A toothed rack lies along the top of a router's steel beam and drives the cutting head; this part carries the rack's left half. Measured from the beam's middle, the rack reaches 1,260 mm and has M6 screws at 71 mm and then every 142 mm, 10 mm behind its back, which faces forward. It is 25 mm from back to tooth tips, and its underside is 12.4 mm above the beam. An end stop, 40 x 25 mm, is held by M8 screws at 1,300 and 1,320 mm, 12.5 mm behind the line of the rack's back. The pinion pushes with up to 3,780 N along the rack and about 1,460 N forward, away from itself. The beam warps in welding, ends at 1,345 mm, and is milled in stations of up to 1,600 mm. Forty a year.

The rack must lie straight on a welded beam and not creep forward when the pinion pushes it. A bar of bright S235 flat, 31.75 x 14.3 mm, is welded on and machined once the beam has been stress-relieved.

Milling takes off 1.9 mm over the 25 mm under the rack. A strip 6.75 mm wide stays standing in front, and the rack's back bears on it, so the pinion's 1,460 N goes into solid metal and not into the screws' clearance.

The bar runs from 2 to 1,340 mm. That is short enough for one station of the mill, and long enough to carry the end stop on the same milled face. Nine M6 and two M8 threads go through the 12.4 mm that remain.

The part in CadQuery (millimetres):

```python
"""Left X rack seat."""

import cadquery as cq

SEAT_STOCK = 1.9  # milled off under the rack once the beam is welded and stress-relieved; it leaves a shoulder to lay the rack against
SEAT_GAP = 4
RACK_HEIGHT = 25
RACK_PITCH = 142
RACK_SCREW = 10
X_RACK_SEAT = (31.75, 12.4)
X_RAIL_LENGTH = 2680
X_RACK_LENGTH = 2520
X_STOP_X = 1310
X_STOP_SCREW = 10


def span(half, middle=0.0):
    return middle - half, middle + half


def row(length, pitch):
    """Places at that pitch, centred on a length."""
    count = int((length - 30) // pitch) + 1
    return [pitch * (k - (count - 1) / 2) for k in range(count)]


def make_x_rack_seat():
    """The right half; y from the rack's back."""
    (width, thick), ends = X_RACK_SEAT, (SEAT_GAP / 2, X_RAIL_LENGTH / 2)
    profile = [
        (RACK_HEIGHT - width, 0),
        (RACK_HEIGHT, 0),
        (RACK_HEIGHT, thick),
        (0, thick),
        (0, thick + SEAT_STOCK),
        (RACK_HEIGHT - width, thick + SEAT_STOCK),
    ]
    return (
        cq.Workplane("YZ")
        .workplane(offset=ends[0])
        .polyline(profile)
        .close()
        .extrude(ends[1] - ends[0])
        .copyWorkplane(cq.Workplane("XY"))
        .pushPoints([(x, RACK_SCREW) for x in row(X_RACK_LENGTH, RACK_PITCH) if x > 0])
        .circle(6 / 2)
        .cutBlind(thick)
        .pushPoints([(x, RACK_HEIGHT / 2) for x in span(X_STOP_SCREW, X_STOP_X)])
        .circle(8 / 2)
        .cutBlind(thick)
    )


result = make_x_rack_seat().mirror("YZ")
```
